Please design the rubber for the buffers at the two ends of the shoulder's travel. Each robot has two alike, so we need 3,000 a year.

The rubber is bonded to a steel plate, 54 × 38 mm with 8 mm corners. Two M6 button screws, 30 mm apart on the plate's long centreline, hold the plate to the arm. Their heads are up to 11.5 mm across and lie on the plate, and must be reached with the rubber in place.

At the controller's travel limit, plate and iron pad are still at least 22 mm apart at the middle, but up to 5° out of parallel across the plate's 38 mm width, and the rubber shouldn't press yet. Past that, the arm leans on the pad with 7.6 kN at the drive's rated torque and 19 kN at its peak. The pad may cover only half of the face. Contact is at set-up speed; a full-speed crash is outside this part's duty. Oil and coolant reach it.

Oil and coolant point to NBR, and the load to a hard grade, 90 Shore A. Compression moulding straight onto the plate forms and bonds the block in one step.

The block covers the whole plate, 54 × 38 mm, because area is what keeps the pressure down. Less the two screw holes it has about 1,620 mm² at half height. With half covered, 7.6 kN gives 9.4 MPa. The 19 kN peak gives 23 MPa, which is high for rubber and has to be tested.

It is 20 mm thick, which leaves 2 mm of the gap at the middle and, with the 5° tilt, almost nothing at one edge. More thickness would press within normal travel; less would give a harder stop.

The screws clamp the steel, not the rubber, so they stay tight. Each is reached through a hole that narrows from 14 to 13 mm. The sides taper so that the block leaves the mould.

CAD program (FreeCAD, mm):

```python
"""Axis 2 damper. 90 Shore A, vulcanised onto its steel plate. The screws clamp the plate, at the foot of holes in the rubber."""

import FreeCAD as App
import Part
from FreeCAD import Vector
from math import radians, tan

Z = Vector(0, 0, 1)

DRAFT = 1.5
size = (54, 38, 8)
t = 20
screw = 6
screws = [(-15, 0), (15, 0)]


def figure(size, grow, z):
    """An outline at height z from (width, height, corner radius)."""
    x, y, r = size[0] / 2 + grow, size[1] / 2 + grow, size[2] + grow
    a, b = x - r, y - r
    return Part.Wire([
        Part.makeLine(Vector(-a, -y, z), Vector(a, -y, z)),
        Part.makeCircle(r, Vector(a, -b, z), Z, 270, 360),
        Part.makeLine(Vector(x, -b, z), Vector(x, b, z)),
        Part.makeCircle(r, Vector(a, b, z), Z, 0, 90),
        Part.makeLine(Vector(a, y, z), Vector(-a, y, z)),
        Part.makeCircle(r, Vector(-a, b, z), Z, 90, 180),
        Part.makeLine(Vector(-x, b, z), Vector(-x, -b, z)),
        Part.makeCircle(r, Vector(-a, -b, z), Z, 180, 270),
    ])


def boss(size, length, edge, draft=DRAFT):
    """A drafted extrusion with a rounded end."""
    solid = Part.makeLoft([figure(size, -0.01 - h * tan(radians(draft)), h) for h in (0, length)], True, True)
    rim = [e for e in solid.Edges if e.CenterOfMass.z > length - 0.01]
    return solid.makeFillet(edge, rim)


pad = boss(size, t, 1.5, draft=3)

# The screw holes narrow towards the plate
top = screw + 1 - 0.01
foot = top - t * tan(radians(DRAFT))
holes = [Part.makeCone(foot, top, t, Vector(x, y, 0), Z) for x, y in screws]

result = pad.cut(holes)
Part.show(result)
```
